A 770 mm long model boat needs a fin under its stern that holds the propeller's tube. Datum: keel line amidships, Y toward the bow, Z up.

1. The formed ABS hull, curved both ways, has a slot 12.2 mm wide and 52 mm long, centred on Y = -222, with 3.5 mm corners. The fin is joined to the hull there, and the joint must stay watertight.
2. A brass tube, 7.94 mm outside, runs on Z = 24 from Y = -333.4 to -163. It is potted in epoxy.
3. A steering nozzle swings behind the fin. It comes forward to Y = -328 at 6 mm from the centreline, and to -324 at 12 mm.
4. A metal strap under the fin carries the nozzle's lower pivot, by M3 screws at Y = -316 and -296. It is undone for service.
5. The boat may be set down on the fin, with 53 N.
6. The strap's top face lies on Z = 0. Fresh water; two a year.

The top of this fin has to match a double-curved hull, and only two are needed a year, so it is printed in nylon and painted. Milling that surface would cost far more.

The blade is 12 mm wide and ends at Y = -326, clear of the nozzle. A tongue goes up through the hull's slot with 0.2 mm a side for adhesive, and ends at Z = 38, above the tube. Round it a saddle 1.6 mm thick laps the slot by 9 mm on all sides; this lap makes the watertight bond.

A long printed bore would not be straight enough for the tube. So only two lands, each 20 mm long, are drilled to 8.3 mm, which leaves 0.18 mm a side for epoxy. Between them the bore is relieved to 9 mm. Two holes in the underside take heat-set M3 inserts, since screws cut into bare nylon would wear when the strap is removed.

The part in CadQuery (millimetres):

```python
"""Skeg. Its tongue stands up through the hull and carries the stern tube; its saddle laps the slot by 9 all round.

The tube lies in two drilled lands with 0.18 a side for epoxy; the bore between them is relieved, and is filled as the tube goes in."""

import math
import cadquery as cq

HULL_ROWS = [(146, -375, 376, 132, 2.5, 2.5), (120, -372, 371, 130.5, 2.5, 2.45), (90, -368, 359, 126, 2.4, 2.35), (67, -365, 342, 117, 2.25, 2.25),
             (57, -358, 332, 110, 2.1, 2.2), (45, -300, 316, 96, 2, 2.15), (26, -228, 280, 62, 2, 2.1), (6, -170, 215, 20, 2.4, 2.4)]
SKEG_W, SKEG_AFT, SKEG_FORE, TONGUE_Y, TONGUE_L, TONGUE_TOP = 12, -326, -20, -222, 52, 38
SADDLE_W, SADDLE_L, SADDLE_T = 30, 70, 1.6
SHAFT_Z = 24
PIPE_HOLE, PIPE_RELIEF, PIPE_LAND = 8.3, 9, 20
STRAP_SCREW_Y = (-316, -296)
WELL_R = 3.5


def plan_point(aft, fore, half, n_aft, n_fore, turn):
    c, s = math.cos(turn), math.sin(turn)
    n = n_fore if s > 0 else n_aft
    k = (abs(c) ** n + abs(s) ** n) ** (-1 / n)
    return half * c * k, (aft + fore) / 2 + (fore - aft) / 2 * s * k


def closed_curve(points):
    edge = cq.Edge.makeSpline([cq.Vector(*p) for p in points], periodic=True, parameters=list(range(len(points) + 1)))
    return cq.Wire.assembleEdges([edge])


def waterline(z, *plan):
    return closed_curve([(*plan_point(*plan, math.pi + k * math.pi / 20), z) for k in range(40)])


def faired(rows, count):
    """Rows at even steps on curves that pass through the given ones without overshooting."""
    steps = [math.hypot(b[0] - a[0], b[3] - a[3]) for a, b in zip(rows, rows[1:])]
    rates = [[(v - u) / h for u, v in zip(a, b)] for a, b, h in zip(rows, rows[1:], steps)]
    slopes = [rates[0], *([2 * p * q / (p + q) if p * q > 0 else 0 for p, q in zip(a, b)] for a, b in zip(rates, rates[1:])), rates[-1]]
    out = []
    for i in range(count):
        s, k = i * sum(steps) / (count - 1), 0
        while k < len(steps) - 1 and s > steps[k]:
            s, k = s - steps[k], k + 1
        t, h = s / steps[k], steps[k]
        out.append([(1 + 2 * t) * (1 - t) ** 2 * a + t * (1 - t) ** 2 * h * p + t * t * (3 - 2 * t) * b + t * t * (t - 1) * h * q
                    for a, b, p, q in zip(rows[k], rows[k + 1], slopes[k], slopes[k + 1])])
    return out


TONGUE_FORE = TONGUE_Y + TONGUE_L / 2


def insert_hole(at):
    """For a heat-set insert M3 x 6."""
    return cq.Workplane("XZ", origin=at).polyline([(0, 0), (2, 0), (2, 8), (0, 9.2)]).close().revolve(360, (0, 0), (0, 1))


def shaft_bore(y, d, length):
    return cq.Workplane("XZ", origin=(0, y, SHAFT_Z)).circle(d / 2).extrude(-length)


hull = cq.Workplane(obj=cq.Solid.makeLoft([waterline(*row) for row in faired(HULL_ROWS, 21)]))

saddle = (
    cq.Workplane("XY", origin=(0, TONGUE_Y, 0))
    .rect(SADDLE_W, SADDLE_L)
    .extrude(60)
    .edges("|Z")
    .fillet(8)
    .intersect(hull.translate((0, 0, -SADDLE_T)))
)

rise = math.atan2(4.5, 60)
bend = 200 * math.tan(rise / 2)  # from the corner to each end of its R200 arc
skeg = (
    cq.Workplane("YZ", origin=(-SKEG_W / 2, 0, 0))
    .moveTo(SKEG_AFT, 0)
    .lineTo(SKEG_FORE - 60 - bend, 0)
    .tangentArcPoint((SKEG_FORE - 60 + bend * math.cos(rise), bend * math.sin(rise)), relative=False)
    .lineTo(SKEG_FORE, 4.5)
    .lineTo(SKEG_FORE, 60)
    .lineTo(SKEG_AFT, 60)
    .close()
    .extrude(SKEG_W)
    .edges(cq.selectors.NearestToPointSelector((0, SKEG_AFT, 0)))
    .fillet(5)
)

tongue = (
    cq.Workplane("XY", origin=(0, TONGUE_Y, 5))
    .rect(SKEG_W + 0.2 - 0.4, TONGUE_L - 0.4)
    .extrude(TONGUE_TOP - 5)
    .edges("|Z")
    .fillet(WELL_R)
)

part = (
    saddle.union(skeg)
    .cut(hull)
    .union(tongue)
    .cut(shaft_bore(SKEG_AFT + PIPE_LAND, PIPE_RELIEF, TONGUE_FORE - SKEG_AFT - 2 * PIPE_LAND))
    .cut(shaft_bore(SKEG_AFT, PIPE_HOLE, TONGUE_FORE - SKEG_AFT))
)
for y in STRAP_SCREW_Y:
    part = part.cut(insert_hole((0, y, 0)))

result = part
```
